A robot arm stands on a pedestal with four legs, and each leg needs an end that takes a levelling foot. The leg is a square steel tube, 70 × 70 mm with a 3 mm wall, cut square.

The foot comes up on the leg's centre line with an M20 stem. Its stem may run on into the tube. Between the leg's end and the foot's collar there are 55 mm, which must also hold an M20 lock nut, 18 mm high. The foot's base is 110 mm across, and nothing should stand out far beyond it, or people will trip.

In the worst case, when the arm runs into an end stop, one leg presses down with 3.5 kN. The floor is a dry workshop. 160 a year.

The load has to pass from a thin square tube to a single stem in its middle, so a thick plate under the tube is the simplest answer. It is plasma-cut from 20 mm S235, 110 mm square with 6 mm corners, and welded to the leg.

The size leaves (110 − 70) / 2 = 20 mm all round the tube for the weld, and equals the width of the foot's base. An M20 thread goes straight through the middle, with eight pitches in the plate. Plate and lock nut together take 38 of the 55 mm.

As a beam across the tube's 64 mm opening, 44 mm wide beside the hole, the plate sees 3,500 × 64 / 4 / (44 × 20² / 6) = 19 MPa. That is far below yield, and the plate stays stiff. It is painted with the pedestal.

The part in CadQuery (millimetres):

```python
"""Foot pad."""

import cadquery as cq

TUBE_R = 6
PLATE_T = 20
FOOT_PAD = 110
THREAD = 20  # a through thread, drawn at its major diameter


result = (
    cq.Workplane("XY")
    .rect(FOOT_PAD, FOOT_PAD)
    .extrude(-PLATE_T)
    .edges("|Z")
    .fillet(TUBE_R)
    .cut(cq.Workplane("XY").circle(THREAD / 2).extrude(-PLATE_T))
)
```
